- Visible front wall of a small indoor robot's body; wiped clean, and pressed by hands when the robot is lifted.
- Datum: middle of the lower edge, which is level with the deck's top and just ahead of the deck.
- The body behind is 104 mm wide and 155 mm high. Roof, side walls and two side frames end against the panel's back.
- Two ultrasonic cans, 16 mm in diameter, pass through at x ±13, height 96. Their holder has a lug 4.7 mm high outside each can, reaching x ±23.15, which locates it in the panel.
- A light ring, 50 mm outside, is centred at height 50 and must show whole. A clear film disc of 60 mm lies on the panel's back in front of it.
- Quantity: one a year.

Gloss ABS sheet gives the wipeable face directly, and a router cuts the outline and openings in one set-up, with a 1 mm cutter for the notches' 0.5 mm corners. It must not be cut by laser: ABS melts at the edge and gives off toxic fumes, hydrogen cyanide among them. At 1.2 mm it is light and bonds to the frames behind it.

The can holes are 16.6 mm, 0.3 mm clear all round, with 9.4 mm of sheet between them. A notch 5 mm high beside each takes the holder's lug, so the holder needs no measuring when it is glued.

The light's window has eight corners, at radii of 28.5 and 27 mm in turn. Its edges pass 25.6 mm from the centre, just outside the ring's 25 mm. The film still overlaps the sheet by 1.5 mm at the longest corners and by more than 4 mm near the middle of each edge.

Two shallow lines, 0.6 mm wide and 0.3 mm deep, are engraved with a 0.6 mm cutter across the panel and down from the window.

CAD program (FreeCAD, mm):

```python
"""Front panel. The origin lies in the middle of the lower edge, inside."""

import FreeCAD as App
import Part
from FreeCAD import Vector

TYRE_D = 68
AXLE_Z = TYRE_D / 2
CASE_H = 22
PLATE_T = 3
PLATE_Z = AXLE_Z + CASE_H / 2
DECK_Z = PLATE_Z + PLATE_T
SHELL_W = 104
TOP_Z = 203
WALL = 1.2
SEAM_Z, SEAM_W, SEAM_DEPTH = 134.5, 0.6, 0.3
RING_Z = 98
WINDOW_LONG, WINDOW_SHORT = 28.5, 27  # radii of the window's corners, in turn
SONAR_Z = 144
CAN_D = 16
CAN_PITCH = 26
CAN_HOLE, CAN_NOTCH = CAN_D + 0.6, (2, 5)  # the holder's lugs fill a notch beside each can
X = Vector(1, 0, 0)
Z = Vector(0, 0, 1)


def can_holes():
    can = Part.makeCylinder(CAN_HOLE / 2, WALL, Vector(CAN_PITCH / 2, 0, 0))
    notch = Part.makeBox(2 * CAN_NOTCH[0], CAN_NOTCH[1], WALL,
                         Vector((CAN_PITCH + CAN_HOLE) / 2 - CAN_NOTCH[0], -CAN_NOTCH[1] / 2, 0))
    upright = [e for e in notch.Edges if e.BoundBox.ZLength > WALL / 2]
    hole = can.fuse(notch.makeFillet(0.5, upright))
    return [hole, hole.mirror(Vector(0, 0, 0), X)]


height = TOP_Z - DECK_Z
panel = Part.makeBox(SHELL_W, height, WALL, Vector(-SHELL_W / 2, 0, 0))
for hole in can_holes():
    panel = panel.cut(hole.translated(Vector(0, SONAR_Z - DECK_Z, 0)))

corners = [Vector(0, RING_Z - DECK_Z, 0)
           + App.Rotation(Z, 45 * k).multVec(X * (WINDOW_SHORT if k % 2 else WINDOW_LONG))
           for k in range(8)]
window = Part.Face(Part.makePolygon(corners + corners[:1])).extrude(Z * WALL)
panel = panel.cut(window)

panel = panel.cut(Part.makeBox(SHELL_W, SEAM_W, SEAM_DEPTH,
                               Vector(-SHELL_W / 2, SEAM_Z - DECK_Z - SEAM_W / 2, WALL - SEAM_DEPTH)))
# a second seam runs down from the window
panel = panel.cut(Part.makeBox(SEAM_W, RING_Z - DECK_Z, SEAM_DEPTH,
                               Vector(-SEAM_W / 2, 0, WALL - SEAM_DEPTH)))

result = panel.removeSplitter()
Part.show(result)
```
